- Anticlockwise propeller (seen from above) of a 58 g toy quadcopter with four rotors.
- Datum: front face of the motor, z up along the shaft.
- Shaft: 1.0 mm in diameter, ending at z 6.0. The strut under the propeller reaches up to z 1.1.
- It turns inside a foam duct, 55 mm in diameter, from z 1.1 to 7.1. The blades must stay within that depth.
- Thrust: 0.142 N in hover at about 20,000 rpm. Top speed is 27,500 rpm.
- Torque: 0.88 mN m in hover, 1.9 mN m at most when blocked.
- It will strike fingers and furniture. A parent must be able to push on a spare by hand.
- Two fitted and one spare per set: 300,000 a year.

Thrust at low speed wants area. Two blades, 50 mm across, leave 2.5 mm to the duct. They are up to 9 mm wide and flatten from 24 degrees near the hub to 12 at the tip. With a coefficient near 0.17, thrust is 0.17 x 1.2 x 335² x 0.05⁴ = 0.143 N.

The blades lie between z 3.2 and 7.0, inside the duct and 2.1 mm above the strut. Polypropylene bends when it hits something, and injection moulding gives the twist at no extra cost. Edges of 0.6 mm can be filled and are not sharp.

The hub is simply pressed on. Its bore is 0.94 mm for only the last 1.6 mm and 1.02 mm below that, with a lead-in. The long part guides the shaft and the short part grips it, which keeps the push within a hand's reach, about 45 N by estimate. Grip after warming has to be tested.

The part in CadQuery (millimetres):

```python
"""Propeller B. z = 0 is the top of the strut, 1.1 mm above the front face of the motor."""

import math
import cadquery as cq

WALL = 1.1  # of the aircraft's mouldings
SHAFT_L = 6
HUB_D = 4.6
HUB_Z = (0.8, 6.8)
HUB_BORE = 0.94
BLADE_Z = 4
HUB_GRIP, HUB_GUIDE = 1.6, 1.02  # only the end of the bore is tight, so a thumb pushes a propeller on
BLADE = [(1.2, 2.8, 22, 1.5), (4, 3.6, 24, 1.3), (7.5, 6.4, 24, 1.1), (11, 8.3, 21, 1), (15, 9, 18, 1),
         (19, 8.4, 15, 0.9), (22, 6.8, 13, 0.9), (24, 4.6, 12, 0.9), (25, 2, 12, 0.8)]
BLADE_EDGE = 0.6


def blade_section(r, chord, angle, thick, hand):
    """A cambered section with narrow edges; the leading edge stands higher."""
    rise = hand * math.tan(math.radians(angle))
    at = lambda y, up: (y, BLADE_Z + rise * y + up)
    half, edge = chord / 2, BLADE_EDGE / 2
    return (
        cq.Workplane("YZ", origin=(r, 0, 0))
        .spline([at(-half, edge), at(0, thick - edge + 0.05), at(half, edge)], parameters=[0, 1, 2])
        .lineTo(*at(half, -edge))
        .spline([at(half, -edge), at(0, 0.05 - edge), at(-half, -edge)], parameters=[0, 1, 2])
        .close()
        .val()
    )


hand = 1

low, high = HUB_Z
blade = cq.Workplane(obj=cq.Solid.makeLoft([blade_section(*row, hand) for row in BLADE]))
hub = (
    cq.Workplane("YZ")
    .polyline([(0, low), (HUB_D / 2 - 0.5, low), (HUB_D / 2, BLADE_Z - 1.2), (HUB_D / 2, BLADE_Z + 1.7),
               (HUB_D / 2 - 0.7, high), (0, high)])
    .close()
    .revolve(360, (0, 0), (0, 1))
)
bore_end = SHAFT_L - WALL
bore = (
    cq.Workplane("YZ")
    .polyline([(0, low), (HUB_GUIDE / 2 + 0.3, low), (HUB_GUIDE / 2, low + 0.3), (HUB_GUIDE / 2, bore_end - HUB_GRIP),
               (HUB_BORE / 2, bore_end - HUB_GRIP), (HUB_BORE / 2, bore_end), (0, bore_end)])
    .close()
    .revolve(360, (0, 0), (0, 1))
)
prop = hub.union(blade).union(blade.rotate((0, 0, 0), (0, 0, 1), 180)).cut(bore)

result = prop
```
